We need the plate that closes one end of a palletizing robot's steel base. It stands upright between two side plates 674 mm apart, under a deck whose underside is 165 mm above the floor; the side plates end 45 mm above the floor.

Two foot brackets, 90 wide and 20 thick, join its outer face 280 mm either side of the middle, 95 to 115 mm above the floor. Each takes up to 2.5 kN from a foot 45 mm out from that face. A safety scanner's bracket also sits there: M6 screws 42 mm either side of the middle, 88 and 148 mm above the floor, and a 20 mm cable way on the middle at 100 mm. Once the base stands on the floor, nobody can reach behind the plate. Indoor, dusty; 100 a year.

The foot brackets set the thickness. 2.5 kN at 45 mm is 113 N m. If only a strip as wide as the bracket carries it up to the deck, 8 mm plate sees 113,000 / (90 x 8² / 6) = 118 MPa, half the yield of S235, which also welds easily to its neighbours.

The outline is a plain rectangle, 674 x 120, laser-cut with the 20 mm cable hole. With no access from behind, loose nuts are out, so the four M6 threads are tapped straight through the plate; 8 mm is more than one diameter of thread. The lower edges stay exposed after welding, where a hand can meet them, so they are broken by 0.4 mm before coating.

The model, in CadQuery:

```python
"""Base end, drawn lying flat: x runs across from the middle, y is the height above the floor, z the thickness."""

import cadquery as cq

DECK_Z, DECK_T, BASE_Z = 175, 10, 45
BASE_W = 690
BASE_SIDE_T = 8
BASE_SIDE_H = DECK_Z - DECK_T - BASE_Z  # from the side plates' lower edge to the deck's underside
BASE_INSIDE = BASE_W - 2 * BASE_SIDE_T
SCANNER_PORT_Z = 100
SCANNER_PORT_D = 20
EDGE_BREAK = 0.4  # on the cut edges of plate, sheet and tube that a hand meets

BRACKET_SCREWS = ((-42, 42), (88, 148))  # x from the middle, y above the floor
END_PLATE_HOLES = [(x, y) for x in BRACKET_SCREWS[0] for y in BRACKET_SCREWS[1]]
END_PLATE_THREAD = 6

end = (
    cq.Workplane("XY")
    .center(0, BASE_Z + BASE_SIDE_H / 2)
    .rect(BASE_INSIDE, BASE_SIDE_H)
    .extrude(BASE_SIDE_T)
    .edges("|X and <Y")
    .chamfer(EDGE_BREAK)
    .faces(">Z")
    .workplane(origin=(0, 0, BASE_SIDE_T))
    .pushPoints([(0, SCANNER_PORT_Z)])
    .hole(SCANNER_PORT_D)
    .faces(">Z")
    .workplane(origin=(0, 0, BASE_SIDE_T))
    .pushPoints(END_PLATE_HOLES)
    .hole(END_PLATE_THREAD)
)

result = end
```
